Eight of these anchor the hooks that tighten a banjo's head, so 320 are needed a year. Each sits on the outside of a maple rim of 139.7 mm radius and 15 mm wall, at a 10 mm radial hole whose axis is the datum. The inside of the rim can be reached with a screwdriver.

An M5 hook passes parallel to the rim's axis, 8.3 mm out from its surface, and pulls toward the head with up to 720 N. Its nut pushes from the far side, at a face 2.5 mm from the datum toward the head. The nut has a round nose 7.5 mm across and 10 mm long, then an 8 mm hexagon that must turn freely. The skin's edge may come down to 21.4 mm from the datum. Maple bears about 10 MPa, and the part is handled with damp hands.

The pull acts 8.3 mm off the wood, so it both slides the lug toward the head and tips it. A 9.9 mm spigot, 14 mm long, takes the slide at 720/(9.9 × 14) = 5.2 MPa. The tipping is shared between a toe that presses the rim 21 mm headward of the spigot and an M5 screw from inside, tapped into the spigot.

The hook passes through a post 11 mm across with flats 7 mm apart. Its 5.5 mm hole is countersunk on the head side. At the post's foot, bending is about 720 × 4.3/80 = 39 MPa, which is light for C360 brass.

The shoe is 15 × 27.5 × 4 mm. Its heel stops 1 mm before the nut's hexagon, whose corners would otherwise strike it. The toe is hollowed to the rim, while the area round the spigot stays flat for the cutter. Milling from bar in two set-ups, then drilling, tapping and chroming, needs no die.

CAD program (CadQuery, mm):

```python
"""Lug. The spigot takes the hook's pull; the toe, hollowed to fit the rim, and the screw behind the post take its moment.

The origin lies on the rim's surface under the post's axis, 6 mm headward of the datum, which is the spigot's axis.
y points to the head and z outward from the rim.
"""

import cadquery as cq

PITCH = {4: 0.7, 5: 0.8, 6: 1}
POT_R = 279.4 / 2  # standard 11 inch head seat
RIM_WALL = 15
SKIN = 0.3
HOOP_PLAY = 0.6
HOOP_IN = POT_R + SKIN + HOOP_PLAY
HOOP_BAND = 3.3
HOOP_GROOVE = 2
HOOP_LIP = 1
HOOP_OUT = HOOP_IN + HOOP_BAND + HOOP_GROOVE + HOOP_LIP
CLAW_T = 2
HOOK_R = HOOP_OUT + 0.1 + CLAW_T / 2
HOOK_NUT_NOSE = 10
LUG_D = 11
LUG_L = 17.5
LUG_DOME = 5
LUG_SINK = 6.6
SHOE_W = 15
SHOE_T, SHOE_TOE, SHOE_ROUND, SHOE_SPOT_D = 4, 15, 3, 22  # the lug's foot, whose toe points to the head
LUG_HOLE, LUG_SEAT = 5.5, 3.5  # cross hole, and the flats at its ends
LUG_SCREW = 5
LUG_TAP = 11
LUG_DRILL = 13.5
SPIGOT_D, SPIGOT_L, SPIGOT_PLAY, SPIGOT_BACK = 10, RIM_WALL - 1, 0.1, 6
SHOE_HEEL = LUG_SEAT + HOOK_NUT_NOSE - 1  # ends short of the corners of the turning nut


def make_spigot(hole):
    return (
        cq.Workplane("XY")
        .circle((hole - SPIGOT_PLAY) / 2)
        .extrude(-SPIGOT_L)
        .faces("<Z")
        .workplane()
        .hole(LUG_SCREW, LUG_TAP)
        .faces("<Z")
        .workplane()
        .hole(LUG_SCREW - PITCH[LUG_SCREW], LUG_DRILL)
    )


def make_shoe():
    return (
        cq.Workplane("XY", origin=(0, (SHOE_TOE - SHOE_HEEL) / 2, 0))
        .box(SHOE_W, SHOE_TOE + SHOE_HEEL, 2 * SHOE_T)
        .edges("|Z")
        .fillet(SHOE_ROUND)
    )


lug = (
    cq.Workplane("XY")
    .circle(LUG_D / 2)
    .extrude(LUG_L)
    .faces(">Z")
    .edges()
    .fillet(LUG_DOME)
    .intersect(cq.Workplane("XY").box(SHOE_W, 2 * LUG_SEAT, 3 * LUG_L))
    .faces(">Y")
    .workplane(origin=(0, 0, HOOK_R - POT_R))
    .cskHole(LUG_HOLE, LUG_SINK, 90)
    .union(make_shoe())
)

pot = cq.Workplane("XZ", origin=(0, 0, -POT_R)).circle(POT_R).extrude(2 * SHOE_TOE, both=True)
spot = cq.Workplane("XY", origin=(0, -SPIGOT_BACK, 0)).circle(SHOE_SPOT_D / 2).extrude(-SHOE_T)

result = lug.cut(pot).cut(spot).union(make_spigot(SPIGOT_D).translate((0, -SPIGOT_BACK, 0)))
```
